Main piece of the motor-driven finger in a two-finger robot hand. Datum: its pivot at the hand's mid-plane; y along the pivot, far side +y; z along the closed finger; x outward.
- Idler ring on the far side: Ø20.5, face at y = 19, eight M2 threads on Ø16.
- Near cheek plate, bolted to the motor's horn: starts at y = -19.7, with a spigot of 11.2 x 18 x 2 mm centred at x = 5.3, z = 29.6, and 1.7 mm self-tapping screws at (7.2, 41.2) and (-6.75, 55.85).
- Hand body: radius 18 round the pivot, out to y = ±19.2, with a Ø21.1 opening round the horn and the idler ring.
- The other finger has no motor. It pivots at x = -24 and must mirror this one through 95°.
- A cover lies at y = 24.6, with a Ø7.6 peg on the pivot.
- The tips must reach 50 mm beyond the pivot.
- Stall torque 4.1 N m, shared when both fingers press; a finger that is held alone takes it all. 100 a year.

The motor is limited to 2.05 N m for the sake of the gear teeth. When both fingers press, each gets up to 1.03 N m, or 17 N at a tip 60 mm out; a finger that is held alone gets 34 N there. The piece spans the whole hand, with a 4.5 mm cheek on the far side and a hollow body beyond the hand, printed in PA12 as one piece.

The fingers mirror each other through gear teeth on the cheeks. Printed nylon wants coarse teeth, so I use module 2 on a 12-tooth circle, which gives the 24 mm between pivots. Stub teeth at 25° avoid undercut down to 2 x 0.8 / sin² 25° = 9 teeth. Six teeth cover the travel. With teeth on the near plate too, the force is spread over 9 mm, and the roots have 0.5 mm fillets. If the other finger is held alone, the teeth carry the motor's whole torque. At the full 4.1 N m that would be 342 N and about 54 MPa at the roots, and printed PA12 breaks at about 48 MPa. So I ask the arm's control engineer to halve the motor's voltage, by a PWM limit of 442 out of 885, stored in the driver of each motor, spares too, before the fingers are fitted. The stall torque falls with the voltage, to 2.05 N m, and the teeth carry at most 171 N, about 27 MPa. The price is that the fingers also move at half the speed.

The pocket, 11.6 x 18.4 mm, saves weight and takes the plate's spigot with 0.2 mm of play, so both cheeks share the torque. A low pad meets the idler, with four screw holes placed clear of the teeth.

CAD program (CadQuery, mm):

```python
"""Drive finger. The solid's outer side lies toward -x, opposite to the brief's; outline, nail, screws and pocket are listed with x outward, as in the brief."""

import math
import cadquery as cq

PLAY = 0.2
CLOSE = {2: 2.2, 2.5: 2.7}  # ISO 273 fine, where a printed piece meets only the machined holes of a horn
SINK = {2: 4.2, 2.5: 5.2}
FAR = 60  # a cut this long leaves any link
SMALL_D, SMALL_HORN_D, SMALL_HORN_H, SMALL_BOSS_D, SMALL_PCD, SMALL_SCREW = 34, 20.5, 2, 8, 16, 2  # Dynamixel XM430
FINGER_FOUR = (0, 45, 225, 270)  # clear of the finger's teeth
SMALL_Y = SMALL_D / 2 + SMALL_HORN_H
HAND_R = 18
FINGER_IN, FINGER_OUT, FINGER_HUB = 19.7, 24.2, 11.5
FINGER_OUTLINE = [(9, -5.5), (12.6, 0), (12.6, 39.7), (-6.5, 59.4), (-10.6, 59.9), (-10.3, 55.7), (-2, 46.2), (-2, 0)]
NAIL = [(-10, 59.8), (-11.9, 60), (-11.9, 58.8), (-10, 58)]
FINGER_SCREWS, FINGER_POCKET = [(7.2, 41.2), (-6.75, 55.85)], (5.3, 29.6, 11.6, 18.4)
GEAR_MODULE, GEAR_TEETH, SECTOR_TEETH, PRESSURE_ANGLE, ADDENDUM, ROOT_FILLET, BACKLASH = 2, 12, 6, 25, 0.8, 0.5, 0.3  # stub teeth, for a motor limited to 2.05 N m


def polar(r, angle):
    return r * math.cos(math.radians(angle)), r * math.sin(math.radians(angle))


def side_plane(y):
    """A sketch on it reads (x, z); it extrudes toward the near side."""
    return cq.Workplane("XZ", origin=(0, y, 0))


def rods(spots, d, y0, y1):
    """Round bars along y, through the (x, z) spots."""
    return side_plane(y0).pushPoints(spots).circle(d / 2).extrude(y0 - y1)


def ear_holes(pcd, angles):
    """(x, z) of the horn screws about a pitch axis; 0 degrees lies along the link."""
    return [(y, x) for x, y in (polar(pcd / 2, a) for a in angles)]


def gear_tooth(width):
    """One involute tooth on +x."""
    pitch_r = GEAR_MODULE * GEAR_TEETH / 2
    base_r, tip_r, root_r = pitch_r * math.cos(math.radians(PRESSURE_ANGLE)), pitch_r + ADDENDUM * GEAR_MODULE, pitch_r - GEAR_MODULE

    def involute(at):
        a = math.acos(min(1, base_r / at))
        return math.tan(a) - a

    def flank(r):
        return polar(r, math.degrees((math.pi * GEAR_MODULE - BACKLASH) / 4 / pitch_r + involute(pitch_r) - involute(r)))

    upper = [flank(base_r + (tip_r - base_r) * k / 4) for k in range(5)]
    lower, foot = [(x, -y) for x, y in upper], root_r - GEAR_MODULE / 2
    return (
        side_plane(FINGER_OUT)
        .moveTo(*upper[0])
        .spline(upper[1:], includeCurrent=True)
        .lineTo(*lower[-1])
        .spline(lower[-2::-1], includeCurrent=True)
        .lineTo(foot, lower[0][1])
        .lineTo(foot, upper[0][1])
        .close()
        .extrude(width)
    )


def finger_blank(way):
    """A finger about its pivot, with its gear sector; way is the sign of x on its outer side. The two sectors stand half a tooth apart."""
    width = FINGER_OUT + FINGER_IN
    step, root_r = 360 / GEAR_TEETH, GEAR_MODULE * (GEAR_TEETH / 2 - 1)
    turns = [90 + way * (90 + (k - 1 - (way > 0) / 2) * step) for k in range(SECTOR_TEETH)]
    start, arc = max(turns), 360 - (SECTOR_TEETH - 1) * step
    hub = (
        side_plane(FINGER_OUT)
        .lineTo(*polar(FINGER_HUB, start))
        .threePointArc(polar(FINGER_HUB, start + arc / 2), polar(FINGER_HUB, start + arc))
        .close()
        .extrude(width)
    )
    blank = side_plane(FINGER_OUT).circle(root_r).extrude(width).union(hub)
    for points in (FINGER_OUTLINE, NAIL):
        blank = blank.union(side_plane(FINGER_OUT).polyline([(way * x, z) for x, z in points]).close().extrude(width))
    tooth = gear_tooth(width)
    for turn in turns:
        blank = blank.union(tooth.rotate((0, 0, 0), (0, -1, 0), turn))
    return (
        blank.edges("|Y")
        .filter(lambda e: abs(math.hypot(e.Center().x, e.Center().z) - root_r) < 0.01)
        .fillet(ROOT_FILLET)
    )


def finger(way):
    """Far cheek and hollow body of a finger. Both cheeks have teeth, and share the load."""
    x, z, w, l = FINGER_POCKET
    pocket = side_plane(FINGER_OUT - 2).center(way * x, z).rect(w, l).extrude(FAR).edges("|Y").fillet(2)
    return (
        finger_blank(way)
        .cut(rods([(0, 0)], 2 * (HAND_R + 1), FINGER_IN, -FAR))
        .cut(pocket)
        .cut(rods([(way * x, z) for x, z in FINGER_SCREWS], 1.35, -FINGER_IN, -FINGER_IN + 7))
    )


FINGER_GRIP = 3  # under an M2 x 5 in horn or idler

screws = ear_holes(SMALL_PCD, FINGER_FOUR)
result = (
    finger(-1)
    .union(rods([(0, 0)], SMALL_HORN_D, SMALL_Y, FINGER_IN))
    .cut(rods([(0, 0)], SMALL_BOSS_D + PLAY, SMALL_Y, FAR))
    .cut(rods(screws, CLOSE[SMALL_SCREW], SMALL_Y, SMALL_Y + FINGER_GRIP + 1))
    .cut(rods(screws, SINK[SMALL_SCREW], SMALL_Y + FINGER_GRIP, FAR))
)
```
